A drive tray has no power, yet its front must show a status light that shines on the server's backplane. Your part brings the light forward.

Datum: x from the tray's middle, y back from its front, z up from its underside. The LED's face is at x -1.6, z 73.3, y 117.3 to 117.8. The window is 3 x 1.4 mm, its middle at x -3.2, z 72.3, in a wall from y 0 to 1.4. Between them, a steel leg lies below z 72.7 from y 10.5 back. A plastic rail above it will be channelled to suit, within x -3 to 0 behind y 19 and up to z 74. Ahead of y 19 there is room from x -6 to 0. A second light runs just beyond x 0. The part is laid in from the steel's side before the steel goes on, and must not shift lengthwise. V-0, 300,000 a year.

The way is over 115 mm long with a sidestep, so it is one solid pipe in clear polycarbonate V0, moulded in a polished cavity.

It is 1.2 mm square, which leaves room in the 1.3 mm above the steel. The sidestep of 1.6 mm is spread over 7 mm of length, and the bends have an inner radius of 8 mm, so that light meets the sides at a shallow angle and stays inside. Ahead of the steel the pipe drops by 1 mm to the window's height.

The rear face ends at y 116.8, 0.5 to 1.0 mm from the LED. The nose widens to 2.8 mm, to fill the 3 mm window, and a shoulder behind the wall keeps it from sliding out.

A tab on the side, 2.5 mm long and 0.5 high, sits halfway along. It locks in a notch of the rail and takes the gate, so that both end faces stay free of a scar.

CAD program (OpenSCAD, mm):

```openscad
// Status light pipe.

$fn = 96;

DRIVE_GAP = 70.3;
BEZEL_W = 14.8;
BEZEL_D = 10.5;
HEAD_D = 2.3;
WINDOW_X = 3.2;
WINDOW_Z = 72.3;
WINDOW_W = 3;
POCKET_Y = 1.4;
SHEET = 0.5;
HINGE_RAIL_T = 1.4;
BUTTON_RAIL_T = 3.4;
LEG_Z = [HINGE_RAIL_T + SHEET, HINGE_RAIL_T + SHEET + DRIVE_GAP];
RAIL_Z = LEG_Z[1] + SHEET;
PIPE_W = 1.2;
PIPE_H = 1.2;
PIPE_R = 8;
PIPE_END = 116.8;
PIPE_X = [-1.6, 0.75];
PIPE_JOG = [12, 19];
PIPE_NOSE_Y = 0.4;
PIPE_SHOULDER = 0.7;
// a tab on each pipe takes the gate, and sticks in a notch of the rail
KEY_Y = [58, 54.5];
KEY_L = 2.5;
KEY_W = 0.5;
BEND_STEPS = 8;  // facets in each bend

function reversed(points) = [for (i = [len(points) - 1 : -1 : 0]) points[i]];

// A rectangle from low to high, centred on x.
module band(width, low, high, x = 0) {
    translate([x - width / 2, low])
        square([width, high - low]);
}

// One wall of a pipe's way, at a distance to the right of its centre line.
function pipe_wall(n, offset_x) =
    let (
        x = PIPE_X[n],
        start = (2 * n - 1) * WINDOW_X,
        bend = atan2(x - start, PIPE_JOG[1] - PIPE_JOG[0]),
        turn = sign(bend),
        r = PIPE_R + PIPE_W / 2,
        tangent = r * tan(abs(bend) / 2),
        r1 = r - turn * offset_x,
        r2 = r + turn * offset_x
    )
    concat(
        [[start + offset_x, BEZEL_D - 1]],
        [for (i = [0 : BEND_STEPS])
            let (a = abs(bend) * i / BEND_STEPS)
            [start + turn * (r - r1 * cos(a)), PIPE_JOG[0] - tangent + r1 * sin(a)]],
        [for (i = [BEND_STEPS : -1 : 0])
            let (a = abs(bend) * i / BEND_STEPS)
            [x - turn * (r - r2 * cos(a)), PIPE_JOG[1] + tangent - r2 * sin(a)]],
        [[x + offset_x, PIPE_END]]
    );

// The way of the status (0) or activity (1) pipe, from its window's line into the rail, with its tab.
module pipe_run(n) {
    out = 2 * n - 1;
    polygon(concat(pipe_wall(n, -PIPE_W / 2), reversed(pipe_wall(n, PIPE_W / 2))));
    band(2 * KEY_W, KEY_Y[n] - KEY_L / 2, KEY_Y[n] + KEY_L / 2, PIPE_X[n] - out * PIPE_W / 2);
}

// A light pipe's underside: it drops from the rail to the window.
pipe_underside = [
    [PIPE_END, RAIL_Z],
    [BEZEL_D - 0.5, RAIL_Z],
    [HEAD_D + 1, WINDOW_Z - PIPE_H / 2],
    [PIPE_NOSE_Y, WINDOW_Z - PIPE_H / 2],
];

module side() {
    rotate([90, 0, 90])
        linear_extrude(height = 2 * BEZEL_W, center = true)
            polygon(concat(
                pipe_underside,
                [for (p = reversed(pipe_underside)) p + [0, PIPE_H]]
            ));
}

module pipe(n) {
    nose = WINDOW_W - 0.2;
    out = 2 * n - 1;
    intersection() {
        translate([0, 0, LEG_Z[1] - 1])
            linear_extrude(height = BUTTON_RAIL_T)
                union() {
                    pipe_run(n);
                    band(nose, PIPE_NOSE_Y, BEZEL_D - 0.1, out * WINDOW_X);
                    band(nose, POCKET_Y + 0.1, BEZEL_D - 0.1, out * (WINDOW_X + PIPE_SHOULDER));
                }
        side();
    }
}

pipe(0);
```
